This part leads shielding gas round the wire of a 350 A MIG/MAG torch. It screws onto an insulator with an M16 × 1 thread. From the insulator's 20 mm shoulder, taken as zero, the thread runs from 1.5 to 10.5 mm and the insulator ends at 12 mm. A loose ceramic gas ring comes next, with a collar 14.7 mm across up to 13.9 mm and a 12.6 mm body up to 29 mm; the nozzle must keep it in place. The contact tip is 8 mm thick and ends at 56 mm, and the arc burns at 69.5 mm. Gas flows at about 20 l/min. Spatter sticks to everything here, and a collision can push sideways with 77 N. It is unscrewed often for cleaning. First equipment takes 1,500 a year.

Heat comes first: copper carries it away from the mouth, and nickel plating gives spatter less hold. The part is round, so it is turned from bar.

It is 59 mm long, so its mouth stands 3 mm past the contact tip and 10.5 mm short of the arc. The bore is 14 mm. Round the 8 mm tip that leaves 104 mm² for the gas, which at 20 l/min moves at about 3.2 m/s.

The M16 × 1 thread is 11 mm deep. Its 15 mm core runs a little further, and the step down to the 14 mm bore traps the gas ring's collar against the insulator, so the ring needs no fixing of its own.

Outside it is 20 mm, flush with the insulator, and over the last 13 mm it tapers to 18 mm for a better view and reach into corners. The wall is 3 mm, 2 at the mouth and round the thread, and 1.8 at the 16.4 mm relief where the thread begins. A 77 N knock at the mouth gives 4.5 N m at the thread, about 10 MPa.

The model, in FreeCAD:

```python
"""Nozzle. The insulator's shoulder, the brief's zero, lies at z = 18, and the mouth at z = 77."""

import math
import FreeCAD as App
import Part
from FreeCAD import Vector

Z = Vector(0, 0, 1)
POINT = 140  # of the drills


def turned(profile):
    """The solid of a turned profile given as (diameter, z)."""
    points = [Vector(d / 2, 0, z) for d, z in profile]
    face = Part.Face(Part.makePolygon(points + points[:1]))
    return face.revolve(Vector(0, 0, 0), Z, 360)


def point_length(d):
    return d / 2 / math.tan(math.radians(POINT / 2))


def tapped(z, d, depth, pitch):
    """The metal that a tapped hole takes away, upwards from z."""
    core, spare = d - pitch, 3 * pitch
    deep = z + depth
    return turned([(0, z), (d, z), (d, deep), (core, deep), (core, deep + spare),
                   (0, deep + spare + point_length(core))])


NOZZLE_THREAD = (16, 1)
NOZZLE_SEAT = 18
NOZZLE = [(NOZZLE_THREAD[0] + 0.4, NOZZLE_SEAT), (20, NOZZLE_SEAT), (20, 64), (18, 77), (14, 77),
          (14, NOZZLE_SEAT + 2), (NOZZLE_THREAD[0] + 0.4, NOZZLE_SEAT + 2)]

part = turned(NOZZLE)
part = part.cut(tapped(NOZZLE_SEAT, NOZZLE_THREAD[0], 11, NOZZLE_THREAD[1]))

result = part.removeSplitter()
Part.show(result)
```
